Three levelling screws carry a surveying instrument on a zinc foot plate. Each stands on one of these seats, which must locate it sideways yet let it creep along the radius as the instrument is levelled.

Requirements, with heights from the centre of the screw's rounded tip:
- Tip: hardened, 4 mm radius, with a flat 0.4 mm across at its end.
- The screws stand 50 mm from the centre and tilt by up to 6 degrees. Each stands 75 mm from the line through the other two, so a tip moves up to 75 / cos 6° − 75 = 0.4 mm outward.
- A 12.8 mm collar on the screw comes down to 2.2 mm below the tip's centre at full tilt.
- Room: 14 mm across, from 2.2 to 7 mm below the centre.
- Load: 72 N, from springs and weight, always on.
- Rain and grit get in. The foot plate has a 2.5 mm drain hole under the middle of each seat.
- 9,000 a year.

A cone would hold the tip in both directions and bind when the instrument tilts. A 90 degree vee, laid radially, holds it sideways only. The groove has 1 mm of straight length between its rounded ends, 0.5 mm each way for a creep of 0.4.

The 72 N divide into 51 N on each flank. A 4 mm radius on a flat then gives a contact pressure near 1,950 MPa, which would dent zinc or soft steel. So the seat is a separate piece of 420 stainless, milled from flat bar and hardened right through.

It is 12 × 10 mm with round ends and 4 mm thick. The long shape fixes the vee's direction in its pocket. Its top lies 2.3 mm below the tip's centre, just clear of the tilted collar. A 2.5 mm hole through the bottom drains grit. The tip touches 3 mm out from the middle, well away from that hole.

The model, in CadQuery:

```python
"""Vee seat, with its vee along x. Heights are from the foot plate's underside; the centre of the screw's tip is at z = 8."""

import math
import cadquery as cq


def sin(degrees):
    return math.sin(math.radians(degrees))


VEE_SEAT = (12, 10)
VEE_SEAT_Z = 1.7
VEE_SEAT_TOP = 5.7
VEE_SLIDE = 0.5
DRAIN_D = 2.5
TIP_Z, TIP_R, TIP_FLAT = 4, 4, 0.2
VEE_APEX = TIP_Z + TIP_R - TIP_R / sin(45) - TIP_FLAT

depth = VEE_SEAT_TOP - VEE_APEX
seat = (
    cq.Workplane("XY", origin=(0, 0, VEE_SEAT_Z))
    .slot2D(*VEE_SEAT)
    .extrude(VEE_SEAT_TOP - VEE_SEAT_Z)
    .faces(">Z")
    .workplane()
    .slot2D(2 * VEE_SLIDE + 2 * depth, 2 * depth)
    .cutBlind(0.1 - depth, taper=45)
    .faces("<Z")
    .workplane()
    .hole(DRAIN_D)
)

result = seat
```
